Robot tongs pick up food with two half-round scoops that close into a drum. Each scoop has two flat half-disc sides; this piece is the curved wall between them.

- The sides stand 30 mm apart, with an outer radius of 66 mm. Datum: their common centre.
- The wall joins them permanently, just inside their edge, so that the discs' rims stand slightly proud.
- It spans the half circle, and its two ends meet those of the other scoop when the tongs shut.
- Closing force: up to about 30 N.
- Touches hot, greasy food; washed daily, no sharp edges.
- One hundred are needed each year.

The wall is a plain half cylinder, which a rolled strip gives at once. A pressed bowl would need a die, hard to justify for 100 a year.

I cut a strip 30 mm wide from 1.5 mm 304 and roll it through 180°. Its width sets the distance between the sides, so no spacer is needed while welding. Tumbling takes the edge off the strip before that.

The outer radius is 65 mm, 1 mm less than the discs'. This step gives a ledge for a small outside weld that stays within the discs' outline. The weld runs unbroken along both edges and melts through the 1.5 mm wall, with argon on the inside, because a slit left there would hold grease that washing can't reach. The inside, at 63.5 mm, then stays smooth for the food.

At 1.5 mm the strip is easy to roll by hand-set rollers, and the two side plates hold it in shape along both edges. Rollers leave the last stretch at each end nearly flat, and 12 mm of that would carry the end 1.1 mm outward, past the discs' edge. So I bend both ends to the radius over a round former before rolling. The blank is about π × 64.25 = 202 mm long.

The model, in CadQuery:

```python
"""Scoop rim. The origin is on the outer face, at the middle of one end; the sides' common centre is at x = 0, y = 0, z = 65."""

import cadquery as cq

SCOOP_R = 66
SCOOP_WIDE = 30

thick = 1.5
pivot = SCOOP_R - 2.5 + thick

SCOOP_ARC = 180

rim = (
    cq.Workplane("YZ")
    .center(0, pivot)
    .moveTo(0, thick / 2 - pivot)
    .rect(SCOOP_WIDE, thick)
    .revolve(SCOOP_ARC, (0, 0, 0), (-1, 0, 0))
)

result = rim
```
